- Joins an air piston to a toggle link and slides through the cylinder's rod seal.
- Datum: x = 0 on the link's pin, x along the rod, z along the pin.
- Pin: 12 mm, fixed in this part. The link on it is 6 mm thick with an eye of 10 mm radius.
- Rollers on the same pin start 4.75 mm either side of the middle and take all side load.
- A fixed bush and wiper for a 20 f7 rod sweep from x = 37 to the end at x = 121.
- At that end a brass nut, 16 mm across and 14 mm long, is pressed in. Its M12 spindle reaches up to 82 mm inside.
- A sensor flag with a 4 mm shank, 6 mm long, stands at x = 31 toward +y.
- Piston force: 754 N pushing, 565 N pulling.
- The pin's end runs in a track 22 mm high.
- Yearly need: 1,500.

With the side load on the rollers, this part only pushes with 754 N and pulls with 565 N. Fork and rod can therefore be one piece of 42CrMo4, with no joint between them. The rod is turned, then the fork is milled.

The rollers leave 9.5 mm, so the fork is 9.3 mm wide with a 6.3 mm slot. That leaves ears of 1.5 mm. Beside the pin they have 2 x 1.5 x 6 = 18 mm² and see 31 MPa when pulled. The slot ends at x = 11, 1 mm clear of the link's eye. The pin's holes are 0.02 mm tight.

The rod is a sleeve, bored 12.5 mm and 83 mm deep to swallow the spindle, and opened to 16 mm for the nut, where the wall is still 2 mm. It is ground to 19.93 mm, and 15 µm of hard chrome brings it to 19.96 mm, inside f7 and hard enough for the wiper. A slim taper at the end lets the seal slide on uncut.

CAD program (CadQuery, mm):

```python
"""Clevis. Fork and sleeve in one; the sleeve is the piston rod. The roller pin lies on z."""

from math import radians, tan
import cadquery as cq

PRESS = 0.02                # off the bores that grip the ground pin
LEAD_IN = 0.3
PIN_D = 12
FORK_GAP = 6.3
LINK_EYE_R = 10
CLEVIS_R, CLEVIS_W, CLEVIS_L = 9, 9.3, 34                           # its ears carry only the piston's force
ROD_D, ROD_END = 20, 121                                            # from the roller pin
ROD_GROUND_D = 19.93
ROD_BORE, ROD_BORE_DEPTH = 12.5, 83                                 # clears the spindle
NUT_D = 16
NUT_L = 14
FLAG_X = 31
FLAG_SHANK_D = 4
FLAG_SHANK_L = 6

CLEVIS_SLOT_END = LINK_EYE_R + 1
ROD_TAPER = (0.6, 1.5)      # lead-in for the wiper: radial, axial
DRILL_POINT = tan(radians(59))      # radius over height of a 118 degree drill point

# Fork, with the pin bore led in from both sides
fork = (
    cq.Workplane("XY")
    .moveTo(CLEVIS_L, CLEVIS_R)
    .lineTo(0, CLEVIS_R)
    .threePointArc((-CLEVIS_R, 0), (0, -CLEVIS_R))
    .lineTo(CLEVIS_L, -CLEVIS_R)
    .close()
    .extrude(CLEVIS_W / 2, both=True)
    .faces(">Z").workplane(origin=(0, 0, 0))
    .hole(PIN_D - PRESS)
    .edges(cq.selectors.RadiusNthSelector(0))
    .chamfer(LEAD_IN)
)

# Sleeve, with the spindle bore and the nut's seat
r = ROD_GROUND_D / 2
bore_r = ROD_BORE / 2
nut_r = NUT_D / 2
bore_floor = ROD_END - ROD_BORE_DEPTH
rod = (
    cq.Workplane("XY")
    .polyline([
        (CLEVIS_L, 0),
        (bore_floor - bore_r / DRILL_POINT, 0),
        (bore_floor, bore_r),
        (ROD_END - NUT_L, bore_r),
        (ROD_END - NUT_L, nut_r),
        (ROD_END - LEAD_IN, nut_r),
        (ROD_END, nut_r + LEAD_IN),
        (ROD_END, r - ROD_TAPER[0]),
        (ROD_END - ROD_TAPER[1], r),
        (CLEVIS_L, r),
    ])
    .close()
    .revolve(360, (0, 0, 0), (1, 0, 0))
)

slot = (
    cq.Workplane("XY")
    .box(CLEVIS_SLOT_END + ROD_D, 2 * ROD_D, FORK_GAP, centered=(False, True, True))
    .translate((-ROD_D, 0, 0))
)

# Stepped hole for the flag's shank
shank_r = FLAG_SHANK_D / 2
drill_r = (FLAG_SHANK_D - 0.2) / 2
flag_hole = (
    cq.Workplane("XY", origin=(FLAG_X, CLEVIS_R, 0))
    .polyline([
        (0, 0),
        (shank_r + LEAD_IN, 0),
        (shank_r, -LEAD_IN),
        (shank_r, -(FLAG_SHANK_L + 0.5)),
        (drill_r, -(FLAG_SHANK_L + 0.5)),
        (drill_r, -(FLAG_SHANK_L + 1.5)),
        (0, -(FLAG_SHANK_L + 1.5 + drill_r / DRILL_POINT)),
    ])
    .close()
    .revolve(360, (0, 0, 0), (0, 1, 0))
)

result = fork.union(rod).cut(slot).cut(flag_hole)
```
